The cargo box of a medical drone keeps capped sample tubes cold, and the space between the tubes and its thin flat lid needs filling, both to insulate and to stop the tubes climbing out of their rack. Below the lid's underside the tube caps stand at 90 mm; the foam-lined cavity is 227 x 251 mm with 8 mm corners at 196.5 mm and widens upward by 0.6° on each side. The lid has two finger holes of 25 mm, 60 mm apart about the middle of the cavity's 227 mm width and halfway along its length, open to warm outside air; the filler is bonded to the lid, lifts out with it many times a day and should weigh next to nothing, and 150 are needed a year.

A solid block would insulate about five times as well, since heat radiates across an air gap and the air here is worth only some 8 mm of foam. But the cavity's own foam walls are just 9 mm thick, so most of the heat comes in there, and a block would spend foam and weight for little. I mould a foam dish instead, 87.5 mm high, with a 10 mm floor and 6 mm walls. Bonded under the lid, it encloses a pocket of air. Its floor stops 2.5 mm above the caps, so no tube can leave the rack.

The foot measures 227 x 251 mm and the sides widen by 0.6°, parallel to the cavity. That leaves about 1.1 mm all round at every height. The plug lifts out without rubbing, and the same taper frees it from its mould.

The finger holes would let warm air into the dish. A blind well, 29 mm across at its foot and with its own wall, 6 mm thick at the foot and 4 mm at the top, therefore stands under each one. Fingers have room, and the rest of the air stays shut in.

The model, in OpenSCAD:

```openscad
// Lid plug. A foam dish bonded under the lid: it insulates, and keeps the tubes in their rack.
// A blind well lies under each finger hole. z = 0 is the plug's foot, 87.5 below the lid's
// underside, and z points up

$fn = 96;
eps = 0.01;

BOX_TOP_Z = 296;
SHOULDER_T = 1.5;
STUD_Z = BOX_TOP_Z - SHOULDER_T;
LID_Z = 207;
HOLD = [227, 251];
FOAM_DRAFT = 0.6;
LID_WALL = 6;
LID_FLOOR = 10;
FINGER_D = 25;
FINGER_PITCH = 60;

height = STUD_Z - LID_Z;
well = FINGER_D / 2 + 2;
well_depth = height - LID_FLOOR;

// Rounded block that widens upwards by the foam's draft
module drafted(width, length, radius, h) {
    hull()
        for (x = [-1, 1], y = [-1, 1])
            translate([x * (width / 2 - radius), y * (length / 2 - radius), 0])
                cylinder(r1 = radius, r2 = radius + h * tan(FOAM_DRAFT), h = h);
}

module at_fingers() {
    for (x = [-1, 1])
        translate([x * FINGER_PITCH / 2, 0, LID_FLOOR])
            children();
}

module plug() {
    difference() {
        union() {
            difference() {
                drafted(HOLD[0], HOLD[1], 8, height);
                translate([0, 0, LID_FLOOR])
                    drafted(HOLD[0] - 2 * LID_WALL, HOLD[1] - 2 * LID_WALL, 3, height);
            }
            at_fingers()
                translate([0, 0, -eps])
                    cylinder(r1 = well + LID_WALL, r2 = well + LID_WALL - 1, h = well_depth + eps);
        }
        at_fingers()
            cylinder(r1 = well, r2 = well + 1, h = well_depth + eps);
    }
}

plug();
```
